The inner tube of a telescopic boom carries a bolted-on lifting head at its front end. This part closes the tube and gives the head something to bolt to. Datum: the tube's centre.

- Tube: 100 x 180 x 5 mm, 90 x 170 mm inside, with 5 mm inner corner radii. It can be welded.
- The head's flange is held by six M12 screws from the front, at ±28 mm across and at -65, 0 and +65 mm in height. It needs a flat seat, and has 20 mm holes that clear the heads of the bracket's screws.
- An actuator bracket inside the tube is held by two M10 x 35 screws from the front, ±21 mm across, 37 mm below centre. It needs at least 15 mm of thread.
- Load: a 600 kg pane, its centre up to 640 mm ahead of the seat.
- 60 a year.

The pane bends the joint with 5,886 N x 0.64 m = 3.77 kN m. The weld to the tube must be as strong as the tube's own wall, and a fillet on the end would stand in the flange's way. So the plug sits inside the tube with a bevelled edge, and the weld fills the bevel.

It is 18 mm S355, laser cut with 8 mm corners to 0.3 mm less than the tube's inside: 89.7 x 169.7 mm for a nominal tube. The bevel is 7 mm wide and 10 mm deep. The plug stands 2 mm proud of the tube, which leaves a weld 8 mm deep; the pane's bending stresses it to about 19 MPa. The proud face is skimmed after welding, so the flange seats on it and not on the tube's end.

The six M12 holes are tapped through the 18 mm, after welding. The two 11 mm holes leave the M10 screws 17 mm of thread in the bracket.

A weld only as deep as the wall would bear the pane but not be as strong as the wall. The wall pulls along it, in shear, where a weld in S355 is good for about 240 MPa: 5 x 240 = 1,200 N per mm of seam, against the wall's 5 x 355 = 1,775 N. Hence the deeper bevel, for a weld 8 mm deep: 8 x 240 = 1,920 N.

Plugs of one size would not be sure to go in. A cold-formed tube to EN 10219 may be 0.8 mm narrower outside and 0.5 mm thicker in each wall, which leaves 88.2 mm inside for a plug of 89.7 mm, and its seam has a bead inside. So the tubes are measured first and the plugs cut 0.3 mm smaller than their insides, and the tube's designer is asked to have the bead ground flush over the first 20 mm.

The model, in FreeCAD, has the plug for a nominal tube:

```python
"""Boom plug. The head's flange bears on z = 0, and z runs back into the tube, whose centre is at y = 145."""

import math
import FreeCAD as App
import Part
from FreeCAD import Vector

INNER = (100, 180)
BOOM_WALL = 5
BOOM_H = 145
RAM_H = 108
CLEVIS_SCREW_X = 21
PLUG_T = 18
PLUG_BEVEL, BEVEL_DEPTH = 7, 10  # the bevel's width and depth; the tube ends at z = 2, so the weld is 8 deep
FLANGE_SCREWS = [(x, h) for x in (-28, 28) for h in (80, 145, 210)]
SIDES = (1, -1)


def rounded(half_x, half_y, r, z):
    """A closed wire at height z: a rectangle about the tube's centre, with corners of radius r."""
    runs = []
    for k, (a, b) in enumerate(((1, 1), (-1, 1), (-1, -1), (1, -1))):
        centre = Vector(a * (half_x - r), BOOM_H + b * (half_y - r), z)
        angles = [math.radians(90 * k + t) for t in (0, 45, 90)]
        runs.append([centre + Vector(r * math.cos(t), r * math.sin(t), 0) for t in angles])
    edges = []
    for run, following in zip(runs, runs[1:] + runs[:1]):
        edges.append(Part.Arc(*run).toShape())
        edges.append(Part.LineSegment(run[-1], following[0]).toShape())
    return Part.Wire(edges)


def holes(places, d):
    """Cylinders through the plug."""
    return [Part.makeCylinder(d / 2, PLUG_T + 2, Vector(x, y, -1)) for x, y in places]


def plug_outline(z, inset=0):
    """For a nominal tube; the plug is cut 0.3 smaller than the measured inside."""
    return rounded(INNER[0] / 2 - BOOM_WALL - 0.15 - inset, INNER[1] / 2 - BOOM_WALL - 0.15 - inset, PLUG_BEVEL + 1 - inset, z)


bevel = Part.makeLoft([plug_outline(0, PLUG_BEVEL), plug_outline(BEVEL_DEPTH)], True, True)
body = Part.Face(plug_outline(BEVEL_DEPTH)).extrude(Vector(0, 0, PLUG_T - BEVEL_DEPTH))
part = bevel.fuse(body).removeSplitter()

screws = holes(FLANGE_SCREWS, 12)
screws += holes([(s * CLEVIS_SCREW_X, RAM_H) for s in SIDES], 11)
part = part.cut(Part.makeCompound(screws))

result = part
Part.show(result)
```
